- Keeps a servo's lead from chafing where it leaves the housing, and closes the gap round it.
- Lead: three wires side by side, each 1.2 mm across, at 1.25 pitch. The grommet is threaded on before the plug is fitted.
- Opening: a notch 5.6 wide and 2.9 high in a 1.3 mm plastic wall. Its bottom is level with the floor inside. The straight edge of a metal case closes it from above at assembly.
- It may stand no more than 1 mm out of the wall, since the housing passes through a close panel opening.
- Dry use, with some grease nearby.
- One per servo, 20,000 a year.

Grease rules out natural rubber, so I take NBR, moulded in one piece. It has a waist that fills the notch and a flange on each side of the wall, so it cannot slide in or out.

The waist is 5.6 wide and 1.3 long like the notch, but 3.2 high where the notch has 2.9. When the metal case closes the notch it squeezes the rubber by 0.3, and that grips the wires.

The flanges are 0.7 thick, within the 1 mm allowed outside, and 7.2 wide, so they overlap the notch by 0.8 at each side. The outer one also overlaps above and below. The inner one overlaps only above, because the floor is level with the notch. One slot, 3.7 x 1.2, takes all three wires; thin webs between them would tear. The outer face is rounded by 0.4 round its rim; the slot's mouth is left square, as the rubber is too soft there to cut the wires' insulation.

CAD program (FreeCAD, mm):

```python
"""Grommet. The lead runs out of the housing along +z, and the housing's up is -x. The origin is at the middle of
the notch, on the wall's inner face; the waist, from z = 0 to 1.3, lies in the notch.
It is drawn at its free height: the metal case squeezes it onto the wires."""

import FreeCAD as App
import Part
from FreeCAD import Vector

Z_CASE_FOOT = 4.2
DIE_R = 0.4
FLOOR = 1.3
LEAD_WIRE = 1.2
LEAD_PITCH = 1.25
NOTCH_W, GROMMET_LIP, GROMMET_T, GROMMET_SQUEEZE = 5.6, 0.8, 0.7, 0.3


def rounded_plate(x, z, length, width, radius):
    """A lip centred on (x, 0), from z up, with its upright edges rounded."""
    plate = Part.makeBox(length, width, GROMMET_T, Vector(x - length / 2, -width / 2, z))
    return plate.makeFillet(radius, [e for e in plate.Edges if e.BoundBox.ZLength > GROMMET_T / 2])


height, wide = Z_CASE_FOOT - FLOOR, NOTCH_W + 2 * GROMMET_LIP
waist = Part.makeBox(height + GROMMET_SQUEEZE, NOTCH_W, FLOOR,
                     Vector(-height / 2 - GROMMET_SQUEEZE, -NOTCH_W / 2, 0))
inner_lip = rounded_plate(-GROMMET_LIP / 2, -GROMMET_T, height + GROMMET_LIP, wide, DIE_R)
outer_lip = rounded_plate(0, FLOOR, height + 2 * GROMMET_LIP, wide, GROMMET_LIP)
grommet = waist.multiFuse([inner_lip, outer_lip]).removeSplitter()

top = FLOOR + GROMMET_T
grommet = grommet.makeFillet(DIE_R, [e for e in grommet.Edges if e.CenterOfMass.z > top - 0.01])

r, z = LEAD_WIRE / 2, -2 * GROMMET_T
slot = Part.Wire([
    Part.LineSegment(Vector(r, -LEAD_PITCH, z), Vector(r, LEAD_PITCH, z)).toShape(),
    Part.Arc(Vector(r, LEAD_PITCH, z), Vector(0, LEAD_PITCH + r, z), Vector(-r, LEAD_PITCH, z)).toShape(),
    Part.LineSegment(Vector(-r, LEAD_PITCH, z), Vector(-r, -LEAD_PITCH, z)).toShape(),
    Part.Arc(Vector(-r, -LEAD_PITCH, z), Vector(0, -LEAD_PITCH - r, z), Vector(r, -LEAD_PITCH, z)).toShape(),
])
grommet = grommet.cut(Part.Face(slot).extrude(Vector(0, 0, FLOOR + 4 * GROMMET_T)))

result = grommet
Part.show(result)
```
